- Last tilting link of a robot's wrist: it swings ±125° between two ears and carries the tool's reducer. 400 a year.
- Datum: wrist centre. x left along the bend axis, y back, z up.
- Ears: inner faces x ±25; left one 57 mm in radius, right one 46, with a lobe 18 mm in radius round y 40, z 21.4. The bridge between them begins at y 46 and is 46 mm high. A 4 mm setting pin comes through the right ear at y −39.5, z 0.
- Left drive: output 68 mm, face x 16, six M4 threads on a 50 mm circle, at ±22°, ±67° and ±113° from the back, reachable only from the right. Its fixed case, 72 mm across, reaches in to x 21.5.
- Right journal piece: spigot 32 mm from x −22 inward, four M3 screws on a 41 mm circle.
- Tool reducer: face y −86, case 96 mm, spigot 50 × 17 mm, eight M4 screws on an 84 mm circle. Its 26 mm nose reaches y −24.
- Dowels with 4 mm shanks, pressed into this part, clock the drive's output (at y 25, z 0) and the tool reducer (at x 38.8, z 16.1).
- Mitre gears mesh at the datum, in grease that must be changeable.
- Peak bend torque 56 N m; tool load 10 kg at y −214.

Three machined seats meet round one gear room, on a link that hangs at the arm's far end. That suits an A356 sand casting, with its nose milled first as the datum and both side seats bored in line.

The hub has a 43 mm radius and is 44 mm wide, so it clears ears and bridge by 3 mm. On the left, a recess 74 mm across and 2 mm deep keeps it 1 mm or more off the drive's fixed case. In front, a block 98 mm high backs the tool reducer. It begins at y −61, 4 mm beyond the larger ear's edge. The right ear's lobe reaches 63 mm from the axis, but lies so far back that the block stays almost 3 mm off it at full tilt. There the block's rear edges, if square, would strike the bridge; bevelled by 10 × 6 mm, they stay almost 4 mm off, so the body can swing past.

A 32 mm bore runs through from the right to the drive's seat. It centres the journal piece and forms the gear room. The six M4 drive screws go in from the right, their heads sunk 10 mm. By friction they hold 6 × 4 kN × 0.15 × 0.025 m = 90 N m, against 56.

Threaded ports above and below let grease be filled and drained. The outside is painted, with the seats masked.

The part in CadQuery (millimetres):

```python
"""Tilting body."""

import math
import cadquery as cq

PITCH = {3: 0.5, 4: 0.7}  # metric coarse threads
CLEAR = {4: 4.5}  # clearance holes
SINK = {4: 8}  # their counterbores
LEAD = 0.5  # lead-in chamfer
JIG_POINT = 118  # the point of the twist drills that go through a jig
DRAFT = 1.2


def polar(radius, angle):
    return radius * math.cos(math.radians(angle)), radius * math.sin(math.radians(angle))


def drafted(low, high, half):
    """A section that narrows away from the mould's parting, for draft."""
    fall = half * math.tan(math.radians(DRAFT))
    return [(low, 0), (low + fall, -half), (high - fall, -half), (high, 0), (high - fall, half), (low + fall, half)]


def parted(x, y, half):
    """A block drawn to both sides of the mould's parting, with draft; x and y are (low, high)."""
    across_y = cq.Workplane("XZ").polyline(drafted(*x, half)).close().extrude(200, both=True)
    across_x = cq.Workplane("YZ").polyline(drafted(*y, half)).close().extrude(200, both=True)
    return across_y.intersect(across_x)


def turned(profile, plane, points=((0, 0),)):
    """A profile of corners (radius, height), revolved about the plane's normal at each point."""
    tool = cq.Workplane("XZ").polyline(profile).close().revolve(360, (0, 0, 0), (0, 1, 0)).val()
    return cq.Workplane(plane).pushPoints(list(points)).eachpoint(lambda loc: tool.moved(loc), True)


def drilled(plane, points, d, depth, drill, spare, above=0, tip=140):
    """Holes of diameter d, with a pilot that goes deeper by spare; tip is the angle of the drill's point."""
    pilot = [(drill / 2, -depth), (drill / 2, -depth - spare)] if spare else []
    point = drill / 2 / math.tan(math.radians(tip / 2))
    return turned([(0, above), (d / 2, above), (d / 2, -depth), *pilot, (0, -depth - spare - point)], plane, points)


def tapped(plane, points, size, depth):
    pitch = PITCH[size]
    return drilled(plane, points, size, depth, round(size - pitch + 0.001, 1), max(3 * pitch, 1.5))


GREASE_PLUG = (8, 1, 8)  # DIN 906: diameter, pitch, length; their taper is left out
ZERO_PIN = 4  # at each axis's zero, a setting pin of this size passes through one link into the next
GEAR_PASSAGE = 27.5
BEND_CASE = dict(spigot=72)
BEND_OUTPUT = dict(diameter=68, circle=50, face=16)
TRUNNION = dict(spigot=32, circle=41)
BODY_RADIUS, BODY_HALF, BODY_WEB, BODY_NOSE = 43, 22, 27, (48, 86)  # the tilting body's hub, 3 clear of the cast ears; half height of its web; radius and reach of its nose
BODY_BLOCK = dict(half=49, front=-82, back=-61, corner=17, bevel=(10, 6))
BEND_PIN_Y = -39.5
TWIST_CASE = dict(spigot=50, circle=84)
TWIST_ZERO_ANGLE = 22.5
BEND_OUTPUT_POINTS = [polar(BEND_OUTPUT["circle"] / 2, a) for a in (22, 67, 113, -22, -67, -113)]
TRUNNION_POINTS = [polar(TRUNNION["circle"] / 2, a) for a in (45, 135, 225, 315)]
TWIST_CASE_RING = [polar(TWIST_CASE["circle"] / 2, 45 * k) for k in range(8)]

(radius, reach), (drop, run) = BODY_NOSE, BODY_BLOCK["bevel"]
half, front, back = BODY_BLOCK["half"], BODY_BLOCK["front"], BODY_BLOCK["back"]

NOSE = cq.Plane(origin=(0, -reach, 0), xDir=(1, 0, 0), normal=(0, -1, 0))
LEFT = cq.Plane(origin=(BODY_HALF, 0, 0), xDir=(0, 1, 0), normal=(1, 0, 0))
RIGHT = cq.Plane(origin=(-BODY_HALF, 0, 0), xDir=(0, 1, 0), normal=(-1, 0, 0))
OUTPUT_FACE = cq.Plane(origin=(BEND_OUTPUT["face"], 0, 0), xDir=(0, 1, 0), normal=(1, 0, 0))

# The tilting body as cast; it parts at z = 0.
head = parted((-half - 0.5, half + 0.5), (front, back), half)
for side in (1, -1):
    bevel = [(back - 2 * run, side * (half + drop)), (back + run, side * (half + drop)), (back + run, side * (half - 2 * drop))]
    head = head.cut(cq.Workplane("YZ").polyline(bevel).close().extrude(60, both=True))
head = head.edges("|Y").edges(">Z or <Z").fillet(BODY_BLOCK["corner"])

web = parted((0.5 - BODY_HALF, BODY_HALF - 0.5), (back - 10, 0), BODY_WEB)
web = web.edges("|Y").edges(">Z or <Z").fillet(5)

# where the web meets the head
joint = cq.selectors.BoxSelector(
    (-BODY_HALF - 1, back - 1.5, -BODY_WEB - 2), (BODY_HALF + 1, back + 1, BODY_WEB + 2), boundingbox=True
)
body = head.union(web).edges(joint).fillet(2.5)

hub = cq.Workplane("YZ").circle(BODY_RADIUS).extrude(BODY_HALF, both=True)
nose = cq.Workplane(NOSE).circle(radius).extrude(-(reach + front + 5))
body = body.union(hub).union(nose)

# twist reducer seat
r, passage = TWIST_CASE["spigot"] / 2, (GEAR_PASSAGE + 1) / 2
body = body.cut(turned(
    [(0, 0.5), (r + LEAD, 0.5), (r + LEAD, 0), (r, -LEAD), (r, -18), (passage, -18), (passage, 6 - reach), (0, 6 - reach)],
    NOSE,
))

# bend output seat
r, relief, depth = BEND_OUTPUT["diameter"] / 2, BEND_CASE["spigot"] / 2 + 1, BODY_HALF - BEND_OUTPUT["face"]
body = body.cut(turned(
    [(0, 0.5), (relief, 0.5), (relief, -2), (r + LEAD, -2), (r, -2 - LEAD), (r, -depth), (0, -depth)],
    LEFT,
))

# trunnion seat
r, depth = TRUNNION["spigot"] / 2, BODY_HALF + BEND_OUTPUT["face"] + 1
body = body.cut(turned(
    [(0, 0.5), (r + LEAD, 0.5), (r + LEAD, 0), (r, -LEAD), (r, -depth), (0, -depth)],
    RIGHT,
))

# bend output screws
body = (
    body.copyWorkplane(cq.Workplane(RIGHT))
    .pushPoints(BEND_OUTPUT_POINTS)
    .cboreHole(CLEAR[4], SINK[4], 10)
)

# twist case screws and trunnion screws
body = body.cut(tapped(NOSE, TWIST_CASE_RING, 4, 9.5))
body = body.cut(tapped(RIGHT, TRUNNION_POINTS, 3, 9.5))

# dowels that clock the joints
body = body.cut(drilled(OUTPUT_FACE, [(BEND_OUTPUT["circle"] / 2, 0)], 4, 6, 3.8, 1.5))
body = body.cut(drilled(NOSE, [polar(TWIST_CASE["circle"] / 2, TWIST_ZERO_ANGLE)], 4, 7, 3.8, 1.5))

# zero pin
body = body.cut(drilled(RIGHT, [(BEND_PIN_Y, 0)], ZERO_PIN, 4, ZERO_PIN - 0.2, 0, tip=JIG_POINT))

# grease ports: passages into the gear room, tapped at the mouth for a plug
d, pitch, long = GREASE_PLUG
length = BODY_RADIUS - TRUNNION["spigot"] / 2 + 0.5
for way in (1, -1):
    port = cq.Plane(origin=(0, 0, way * (BODY_RADIUS - 0.5)), xDir=(1, 0, 0), normal=(0, 0, way))
    body = body.cut(drilled(port, [(0, 0)], d, long + 2, d - pitch, length - long - 2, above=1))

result = body
```
